- Sits on a fixed M4 bolt between a printed plastic side plate and a wheel's ball bearing, and passes on the bolt's clamping force, taken as 500 N.
- Gap from plate to bearing: 3.25 mm.
- Bearing side: it may touch only the inner ring, 4 mm bore and 6.9 mm outside. The outer ring and the wheel's hub, flush with it, turn at 70 rpm.
- Plate side: the bolt passes through a slot 4.3 mm wide and 8.3 mm long, and can be clamped anywhere along it.
- Twenty a year, for use indoors.

The two ends want different diameters. A 6.5 mm nose stays within the bearing's 6.9 mm inner ring. On the plate, that same diameter would straddle the slot with only about 5 mm² of contact, or 100 MPa at 500 N, which plastic can't take.

So the plate end has a 10 mm flange. Beside the slot it keeps about 40 mm², which brings the pressure down to some 12 MPa.

The flange is 2.25 mm thick, leaving 1 mm of air to the turning hub. The bore is 4.2 mm, for easy sliding on the bolt, and the outer edges are broken by 0.2 mm.

Length decides how the bearing is clamped, and the part must not creep under a tight nut. I therefore turn it from aluminium 6061-T6 instead of printing it.

CAD program (CadQuery, mm):

```python
"""Idler spacer. The flange spreads the axle's clamping force on the plastic; the nose meets the inner ring."""

import cadquery as cq

WHEEL_W = 27
SLEEVE_D, SLEEVE_BORE, SLEEVE_EDGE = 6.5, 4.2, 0.2
FLANGE_D, FLANGE_T = 10, 2.25
FRAME_X = 43.5
FRAME_T = 3
FRAME_OUT = FRAME_X + FRAME_T
PLATE_X = 80
SPACER_L = (PLATE_X - FRAME_OUT - WHEEL_W) / 2

spacer = (
    cq.Workplane("XY")
    .circle(FLANGE_D / 2)
    .extrude(FLANGE_T)
    .edges("%CIRCLE")
    .chamfer(SLEEVE_EDGE)
    .faces(">Z")
    .workplane()
    .circle(SLEEVE_D / 2)
    .extrude(SPACER_L - FLANGE_T)
    .faces(">Z")
    .edges()
    .chamfer(SLEEVE_EDGE)
    .faces(">Z")
    .workplane()
    .hole(SLEEVE_BORE)
)

result = spacer
```
